A shock absorber that ends the swing of a packaging head needs a firm holder on the arm. Take the arm's centre line and top face as zero. The absorber is threaded M20 x 1.5 over its whole 80 mm and lies level, square to the centre line, 68 mm up, with its front face 7 mm from the line. A stop collar and its nut cover the thread up to 33 mm, and a 6 mm lock nut must fit in front of the holder. The arm's side plate begins at 81 mm and is at most 57 mm high there, so the absorber's rear end passes over it. In the arm are two M6 threads at 48 mm and two 5 mm pins at 70 mm, standing 10 mm up, each pair 16 mm apart. The lever's blow pushes away from the centre line with 1.55 kN on average, perhaps twice that at its peak. Two holders a head make twenty a year.

The blow acts 68 mm up and tips the holder about its rear edge, so the screws belong as far forward as possible. I make it an L: a post from 57 to 80 mm, and a toe that runs forward to 41 mm.

The mean moment is 1.55 kN x 68 mm = 105 N m. The screws stand 32 mm ahead of the rear edge and carry 1.65 kN each, or twice that at the peak, which an M6 holds. The pins under the post take the thrust.

At the post's root, 30 x 23 mm, bending gives 1.55 kN x 52 mm / 2,645 mm³ = 30 MPa, and about 60 MPa at the peak. 6061 is strong enough, and a 3.5 mm radius eases the corner.

The absorber's thread runs through all 23 mm of the post, so turning the absorber sets the end of the swing. At 30 mm wide and 84 mm high, the post leaves 5 mm beside the thread and 6 mm above. The outline is milled with the bar on its side.

CAD program (OpenSCAD, mm):

```openscad
// Stop bar. Holds one shock absorber, whose thread sets an end of the turn. A dowel and a diamond pin take its thrust, and the screws in its toe its moment

$fn = 96;

CLEARANCE = 6.6;  // M6
LEAD_IN = 0.5;
DOWEL_D = 5;
DOWEL_DEEP = 11;
SIDES = [-1, 1];
BRACKET_R = 3.5;
ARM_LOW = 554;
ARM_T = 15;
ARM_TOP = ARM_LOW + ARM_T;
HOUSING_FLANGE_T = 20;
BEARING_TOP = ARM_TOP + HOUSING_FLANGE_T;
LEVER_HUB_H = 40;
LEVER_T = 16;
LEVER_LOW = BEARING_TOP + LEVER_HUB_H;
DAMPER_D = 20;
DAMPER_LEVEL = LEVER_LOW + LEVER_T / 2;
STOP_W = 30;
STOP_H = 84;
STOP_FOOT_T = 16;
// from the arm's centre line
STOP_TOE = 41;
STOP_FRONT = 57;
STOP_BACK = 80;
STOP_HOLES = [for (side = SIDES) [side * 8, 48]];
STOP_PINS = [for (side = SIDES) [side * 8, 70]];
eps = 0.01;

// A hole that enters at the origin and runs up along Z.
module drilled(d, deep) {
    translate([0, 0, -eps])
        cylinder(d = d, h = deep + eps);
}

// A reamed or bored hole with its lead-in.
module seat(d, deep) {
    drilled(d, deep);
    translate([0, 0, -eps])
        cylinder(r1 = d / 2 + LEAD_IN + eps, r2 = d / 2, h = LEAD_IN + eps);
}

module blind_dowel(d = DOWEL_D) {
    seat(d, DOWEL_DEEP);
}

module side_profile() {
    // rounds only the inner corner, between foot and upright
    offset(r = -BRACKET_R)
        offset(delta = BRACKET_R)
            polygon([
                [STOP_TOE, 0],
                [STOP_BACK, 0],
                [STOP_BACK, STOP_H],
                [STOP_FRONT, STOP_H],
                [STOP_FRONT, STOP_FOOT_T],
                [STOP_TOE, STOP_FOOT_T]
            ]);
}

module bar() {
    difference() {
        rotate([90, 0, 90])
            linear_extrude(height = STOP_W, center = true)
                side_profile();

        for (p = STOP_HOLES)
            translate([p[0], p[1], 0])
                drilled(CLEARANCE, STOP_FOOT_T + eps);

        translate([0, STOP_FRONT, DAMPER_LEVEL - ARM_TOP])
            rotate([-90, 0, 0])
                drilled(DAMPER_D, STOP_BACK - STOP_FRONT + eps);

        for (p = STOP_PINS)
            translate([p[0], p[1], 0])
                blind_dowel();
    }
}

bar();
```
